This side plate of a treadmill ankle prosthesis, 30 a year, carries the outer end of a toe lever's shaft and the tower from which its rope pulls. From the ankle axis (x rearward, z up, y outward from the foot's middle), its inner face lies at y = 35, with a 16 × 10 mm drawn-cup bearing at the origin and a 20 mm thrust washer rubbing round it; a deck rests on it at z = 20, with M4 screws at x = ±36.5, y = 40.25, and a key 10 mm wide and 1.5 deep reaching down to z = 13, with an M3 screw at z = 16; a cap needs M2 at x = ±11, and a limit switch M2 at (55.7, 29.9) and (61.9, 31.8). The tower head, ending at y = 39, sits 118 mm up a line leaning 20° back, with an M5 at (71.4, 107.0) and a 4 mm dowel at (86.9, 101.4), and presses 1.8 kN down the tower, 47 mm behind that line at the head and, as the ropes slant toward the lever's sheave, up to 54 mm behind it at the tower's foot, while the bearing pushes up with 0.9 kN.

Bearing, deck and tower head must stay in line under load, so one plate holds all three. It is milled from 7075-T6, then anodised with the seats masked.

The plate is 10.5 mm thick, just more than the 10 mm cup, which is pressed into a 15.98 mm bore. The tower is a strip from 34.5 to 54.5 mm behind the leaning line at its head, and narrows to 37.1 to 50.7 mm at its foot. There the head's push, up to 54 mm behind the line, passes 3 mm outside it and 10 mm from its middle, so the strip is bent more than compressed: 1.8 kN × 10 mm = 18 N m gives about 70 MPa, on top of 20 MPa of compression. 7075-T6 yields at some 500 MPa, so it holds with a safety over 5.

Metal goes where little force passes. Three pockets from outside, 8.5 mm deep, leave a 2 mm floor between ribs that join bore, deck screws and tower. The tower's own pocket is 6 mm deep and leaves 4.5 mm.

The head rests on a shoulder cut 4 mm into the inner face, so its push goes into solid metal and not through the M5 screw. A notch takes the deck's key, which fixes the plate fore and aft. It overlaps two of the pockets by 1 mm and leaves a skin of only 0.5 mm there; the key bears on the 2 mm floor beyond it.

The part in CadQuery (millimetres):

```python
"""Near cheek, drawn in its place on the foot: outward is -y here, so its inner face lies at y = -35."""

import math
import cadquery as cq

TOWER_LEAN = 20
POCKET_FLOOR_R = 1
POCKET_R = 2.2
EDGE_BREAK = 0.4
CHEEK_IN, CHEEK_T = 35, 10.5  # widths across the foot
CHEEK_OUT = CHEEK_IN + CHEEK_T
CHEEK_POCKET, TOWER_POCKET = 8.5, 6
CHEEK_BOTTOM, CHEEK_SWEEP = -13.5, 40
TOWER_FRONT, TOWER_BACK, TOWER_TOP = 34.5, 54.5, 131
LUG_FRONT, LUG_UNDER, HEAD_SEAT, HEAD_REBATE = 24.5, 116.8, 118, 4
HEAD_SCREW, HEAD_DOWEL = (30.5, 125), (47, 125)
HEAD_SCREW_SEAT = 10.2
HEAD_SCREW_SINK = 1.5
DOWEL_TIGHT = 3.98
CAP_SCREW_X = 11
ANKLE_SEAT, ANKLE_LEAD = 15.98, 0.3  # HN1210 drawn cup, pressed in: 0.9 kN at full torque, static safety over 12
DECK_END = 40
DECK_UNDER = 20
KEY_W = 10
KEY_Z = 13
KEY_DEPTH = 1.5
KEY_SCREW_Z = 16
DECK_SCREW_X, DECK_SCREW_Y, DECK_THREAD, DECK_SCREW_WALL = 36.5, CHEEK_IN + CHEEK_T / 2, 7, 10.5
PLATE_BACK = 83.5
SWITCH_X = 58.8
SWITCH_Z = 30.8
SWITCH_TILT = 17
SWITCH_PITCH = 6.5
SWITCH_THREAD = 2.2  # how far the limit switch's two screws go in; their play sets the tip of the switch's own lever 0.9 mm each way
THREADS = {2: (0.4, 1.6, 2.4), 2.5: (0.45, 2.05, 2.7), 3: (0.5, 2.5, 3.4), 4: (0.7, 3.3, 4.5), 5: (0.8, 4.2, 5.5), 6: (1, 5, 6.6), 8: (1.25, 6.8, 9)}
SIDES = (-1, 1)


def turned(point, angle):
    """A point of a side view, turned about the origin with its rear going down."""
    c, s = math.cos(math.radians(angle)), math.sin(math.radians(angle))
    return (point[0] * c + point[1] * s, point[1] * c - point[0] * s, *point[2:])


def on_tower(*point):
    return turned(point, TOWER_LEAN)


def facing(at, way):
    """A place whose z axis points that way."""
    return cq.Plane(origin=at, normal=way).location


def side_plane(y):
    return cq.Workplane("XZ", origin=(0, y, 0))


def profile(*corners):
    """A closed outline through (x, y) or (x, y, radius) corners."""
    sketch = cq.Sketch().polygon([c[:2] for c in (*corners, corners[0])])
    for x, y, *radius in corners:
        if radius:
            sketch = sketch.vertices(cq.selectors.NearestToPointSelector((x, y, 0))).fillet(radius[0]).reset()
    return sketch


def lathe_shape(*corners):
    """A solid of revolution about z from (radius, z) corners."""
    return cq.Workplane("XZ").polyline(corners).close().revolve(360, (0, 0), (0, 1)).val()


def side_pocket(corners, y, depth):
    """The room of a pocket in the outer face at y, with a radius round its floor; it is sunk toward the middle."""
    return side_plane(y).placeSketch(profile(*corners)).extrude(-depth).faces(">Y").edges().fillet(POCKET_FLOOR_R)


def tap_depths(d, engaged):
    """How deep a blind hole is tapped and drilled for a screw that goes in so far."""
    thread = round(engaged + 1.6 * THREADS[d][0], 1)
    return thread, round(thread + 1.7 * THREADS[d][0], 1)


def tapped(d, engaged):
    """A blind tapped hole, down from z = 0."""
    core, (thread, drilled) = THREADS[d][1], tap_depths(d, engaged)
    return lathe_shape((0, 0), (d / 2, 0), (d / 2, -thread), (core / 2, -thread), (core / 2, -drilled), (0, -drilled - core / 2 * math.tan(math.radians(20))))


def seat(d, depth, lead=EDGE_BREAK):
    """A bore with a lead-in, down from z = 0."""
    return lathe_shape((0, 0), (d / 2 + lead, 0), (d / 2, -lead), (d / 2, -depth), (0, -depth))


def reamed(d, depth):
    """A blind reamed hole, down from z = 0, with the drilled end below it."""
    under = math.floor((d - 0.2) * 10) / 20
    return lathe_shape((0, 0), (d / 2, 0), (d / 2, -depth), (under, -depth), (under, -depth - 0.6), (0, -depth - 0.6 - under * math.tan(math.radians(20))))


def clearance(d):
    return THREADS[d][2]


CHEEK_OUTLINE = [(-DECK_END, DECK_UNDER), (-DECK_END, 10.5, 2), (-5.5, CHEEK_BOTTOM, 14), (47, CHEEK_BOTTOM, CHEEK_SWEEP), on_tower(TOWER_BACK, HEAD_SEAT), on_tower(TOWER_BACK, TOWER_TOP, 1.5),
                 on_tower(LUG_FRONT, TOWER_TOP, 2), on_tower(LUG_FRONT, LUG_UNDER, 1), on_tower(TOWER_FRONT, LUG_UNDER, 3.2), (47, DECK_UNDER, 6)]
CHEEK_POCKETS = [[(-33, 18.3, POCKET_R), (-33, 9, POCKET_R), (-17.5, -1.5, POCKET_R), (-9.5, 9.5, 8), (-4, 13, POCKET_R), (-4, 18.3, POCKET_R)],
                 [(4, 18.3, POCKET_R), (4, 12.5, POCKET_R), (13, 5.5, 4), (37.5, 18.3, POCKET_R)],
                 [(14.5, 3.5, POCKET_R), (14.5, CHEEK_BOTTOM + 2, POCKET_R), (45.7, CHEEK_BOTTOM + 2, CHEEK_SWEEP - 2), on_tower(48.1, 33, POCKET_R), on_tower(39.8, 33, POCKET_R), (46, 13, 4), (34, 10.5, 10)]]
TOWER_POCKET_OUTLINE = [on_tower(39.7, 38, 3), on_tower(48.3, 38, 3), on_tower(51.8, 104, 3), on_tower(37.3, 104, 3)]
SWITCH_SCREWS = [(SWITCH_X + x, SWITCH_Z + z) for x, z in (turned((s * SWITCH_PITCH / 2, 0), -SWITCH_TILT) for s in SIDES)]
side = -1

inner, outer, out, inward = side * CHEEK_IN, side * CHEEK_OUT, (0, side, 0), (0, -side, 0)
plate = side_plane(inner).placeSketch(profile(*CHEEK_OUTLINE)).extrude(CHEEK_T)
for corners in CHEEK_POCKETS:
    plate = plate.cut(side_pocket(corners, outer, CHEEK_POCKET))
plate = plate.cut(side_pocket(TOWER_POCKET_OUTLINE, outer, TOWER_POCKET))

# shoulder that carries the tower head
shoulder = profile(on_tower(0, HEAD_SEAT), on_tower(PLATE_BACK, HEAD_SEAT), on_tower(PLATE_BACK, TOWER_TOP + 5), on_tower(0, TOWER_TOP + 5))
plate = plate.cut(side_plane(inner).placeSketch(shoulder).extrude(HEAD_REBATE))

# notch for the deck's key
notch = cq.Sketch().rect(KEY_W + 0.1, 2 * (DECK_UNDER - KEY_Z + POCKET_R)).vertices().fillet(POCKET_R)
plate = plate.cut(cq.Workplane("XZ", origin=(0, inner, DECK_UNDER)).placeSketch(notch).extrude(KEY_DEPTH))

for place in (facing((0, outer, 0), out), facing((0, inner, 0), inward)):
    plate = plate.cut(seat(ANKLE_SEAT, CHEEK_T, ANKLE_LEAD).moved(place))
for x in (-CAP_SCREW_X, CAP_SCREW_X):
    plate = plate.cut(tapped(2, 6.5).moved(facing((x, outer, 0), out)))
plate = (
    plate.copyWorkplane(side_plane(outer))
    .pushPoints([(0, KEY_SCREW_Z)])
    .hole(clearance(3), CHEEK_T)
    .copyWorkplane(side_plane(outer))
    .pushPoints([on_tower(*HEAD_SCREW)])
    .cboreHole(clearance(5), HEAD_SCREW_SEAT, HEAD_SCREW_SINK, CHEEK_T)
)
x, z = on_tower(*HEAD_DOWEL)
plate = plate.cut(reamed(DOWEL_TIGHT, 4).moved(facing((x, inner + side * HEAD_REBATE, z), inward)))
plate = plate.cut(tapped(4, DECK_THREAD).translate(cq.Vector(-DECK_SCREW_X, side * DECK_SCREW_Y, DECK_UNDER)))
# through into the long pocket
plate = plate.cut(cq.Workplane("XY", origin=(DECK_SCREW_X, side * DECK_SCREW_Y, DECK_UNDER)).circle(4 / 2).extrude(-DECK_SCREW_WALL))
for x, z in SWITCH_SCREWS:  # limit switch
    plate = plate.cut(tapped(2, SWITCH_THREAD).moved(facing((x, inner, z), inward)))

result = plate
```
